- Job: keep the pivot pin of a hand-led machine's tiller from sliding out of its fork.
- Pin: 20 mm diameter. Its plain end stands 0.5 mm beyond the fork's outer face and has an M8 thread, 20 mm deep, on its axis.
- Fork: a steel plate 10 mm thick with a 20 mm hole. It reaches 26 mm round the pin's axis.
- A gas spring's rod passes beside the pin, close to the fork's face. Its surface comes within 28 mm of the pin's axis, so everything here stays inside that radius.
- Load: about 300 N along the pin, when someone drags the tiller sideways.
- The pin must stay free to turn.
- Hands and sleeves pass close by; nothing should catch them.
- Outdoor use, rain and dust.
- 150 a year.

A disc on the pin's end does the job. It seats on the pin, not on the fork, so the 0.5 mm by which the pin stands out remains as float and the pin can turn. At 32 mm diameter it overlaps the 20 mm hole by 6 mm all round and stays 12 mm clear of the gas spring's rod.

An M8 countersunk screw holds it, set with medium thread locker so that it can't work loose as the pin turns. The countersink is 17.9 mm wide at 90°, so the head lies flush and nothing catches a sleeve. The disc is 6 mm thick, which leaves a 1.5 mm straight land of the 9 mm hole under the cone. An M8 x 20 screw then has 14 mm in the pin's thread.

It is turned and countersunk from C45 bar in one chucking, with a 1 mm chamfer on the outer edge, and zinc-plated against rain. The 300 N load is trivial for this section.

The part in build123d (millimetres):

```python
"""Small washer."""

from functools import cache
from build123d import *

MAIN_PIN = 40
LINK_PIN = 30
TILLER_PIN = 20


def turned(*points):
    """A half section (radius, z), to revolve about Z."""
    with BuildSketch(Plane.XZ) as sketch:
        with BuildLine():
            Polyline(*points, close=True)
        make_face()
    return sketch.sketch


PIN_HEAD = {MAIN_PIN: (54, 8, 12), LINK_PIN: (46, 6, 8), TILLER_PIN: (32, 6, 8)}  # head and washer diameter, washer thickness, screw


def pin_washer(d):
    head, t, m = PIN_HEAD[d]
    hole, sink = m / 2 + 0.5, 1.12 * m
    with BuildPart() as part:
        revolve(turned((hole, 0), (head / 2, 0), (head / 2, t - 1), (head / 2 - 1, t), (sink, t), (hole, t - sink + hole)), Axis.Z)
    return part.part


@cache
def make_small_washer():
    return pin_washer(TILLER_PIN)


result = make_small_washer()
```
